In the wheel drive of a floor robot, this is the last gear, fixed to the wheel's 4 mm steel shaft. The shaft is knurled at the seat and has a collar, 5.6 mm across and 1 mm thick, that the gear is pushed against. Measured from the gearcase floor, the collar lies at 0.2 to 1.2 mm, and another wheel sweeps past at 7.4 mm. The driving pinion has 12 teeth of module 0.6, 20° and a profile shift of +0.3; its teeth run from 0.4 to 7.4 mm, on an axis 14.4 mm from the shaft. This stage must reduce 3:1. The wheel needs 0.12 N m in steady running and 0.4 N m at peaks, at 84 rpm, without regular greasing. Two go into each robot, 200,000 a year.

A ratio of 3:1 from 12 teeth gives 36, and a shift of -0.3 answers the pinion's and keeps the centres at 14.4 mm. At 0.4 N m the tooth force is 0.4 / 0.0108 = 37 N. Over 6.4 mm of shared width that is roughly 30 MPa at the tooth root, which acetal withstands as a peak. Acetal also runs without regular greasing, and the teeth come finished from the mould.

The gear is 6.6 mm wide, which nearly fills the room. A solid disc that thick would shrink unevenly, so a ring 2.1 mm deep is taken out of each face, leaving a 2.4 mm web.

The bore is 3.94 mm, a press fit on the knurled shaft. A recess 1 mm deep takes the collar. It is repeated on the other face, so the gear can be fitted either way round.

CAD program (build123d, mm):

```python
"""Output gear, drawn from its face toward the gearcase floor: z = 0 lies 0.2 mm above that floor."""

from functools import cache
from math import acos, cos, pi, radians, sin, tan
from build123d import *

DRAFT = 1.0
HEIGHT = 74
COARSE = 0.6
SHIFT = 0.3
BACKLASH = 0.12
Z_OUTPUT = 36
FACE = 3.2
TIER = 3.6
SHAFT_D = 4
SHAFT_COLLAR = (5.6, 1)


def discs(diameter, *points):
    with BuildSketch() as sketch, Locations(*[p[:2] for p in points] or [(0, 0)]):
        Circle(diameter / 2)
    return sketch.sketch


def rise(plan, start, end, lean=DRAFT, mode=Mode.ADD, on=Plane.XY):
    """Extrudes a plan from height start to height end; its sides lean in by the draft angle on the way."""
    base, way = on.offset(start), on.z_dir * (1 if end > start else -1)
    bodies = extrude(base * plan, abs(end - start), dir=way, mode=Mode.PRIVATE).solids()
    if lean:
        sides = [[f for f in body.faces() if abs(f.normal_at().dot(way)) < 0.01] for body in bodies]
        bodies = [body.draft(faces, Plane(base.origin, z_dir=way), lean) for body, faces in zip(bodies, sides)]
    add(list(bodies), mode=mode)


def sink(plan, start, end, lean=DRAFT, on=Plane.XY):
    """A pocket or hole, cut from height start to height end."""
    rise(plan, start, end, lean, Mode.SUBTRACT, on)


@cache
def teeth(module, count, shift):
    """A 20 degree involute spur gear with a tooth on +x."""
    pitch = module * count / 2
    base, tip, root = pitch * cos(radians(20)), pitch + module * (1 + shift), pitch - module * (1.25 - shift)
    foot = max(base, root)

    def half(radius):
        angle = acos(base / max(radius, base))
        at_pitch = (pi / 2 + 2 * shift * tan(radians(20)) - BACKLASH / 2 / module) / count
        return at_pitch + tan(radians(20)) - radians(20) - tan(angle) + angle

    def at(radius, angle):
        return radius * cos(angle), radius * sin(angle)

    with BuildLine() as tooth:
        for side in (-1, 1):
            ThreePointArc(*[at(r, side * half(r)) for r in (foot, 0.55 * foot + 0.45 * tip, tip)])
            if root < foot:
                Line(at(root, side * half(foot)), at(foot, side * half(foot)))
        Line(at(tip, -half(tip)), at(tip, half(tip)))
        Line(at(root, half(foot)), at(root, 2 * pi / count - half(foot)))
    with BuildSketch() as sketch:
        make_face([edge.rotate(Axis.Z, 360 * k / count) for k in range(count) for edge in tooth.edges()])
    return sketch.sketch


ON_ITS_LID = Pos(0, 0, HEIGHT) * Rot(0, 180, 0)


def at(x=0, y=0, z=0):
    return ON_ITS_LID * Pos(x, y, z)


width = FACE + TIER - 0.2
with BuildPart() as part:
    extrude(teeth(COARSE, Z_OUTPUT, -SHIFT), width)
    for face, floor in ((0, 2.1), (width, width - 2.1)):
        sink(discs(15.6) - discs(9.4), face, floor, 3)
    for face, floor in ((0, SHAFT_COLLAR[1]), (width, width - SHAFT_COLLAR[1])):
        sink(discs(SHAFT_COLLAR[0] + 0.3), face, floor, 0)
    sink(discs(SHAFT_D - 0.06), -1, width + 1, 0)

result = part.part
```
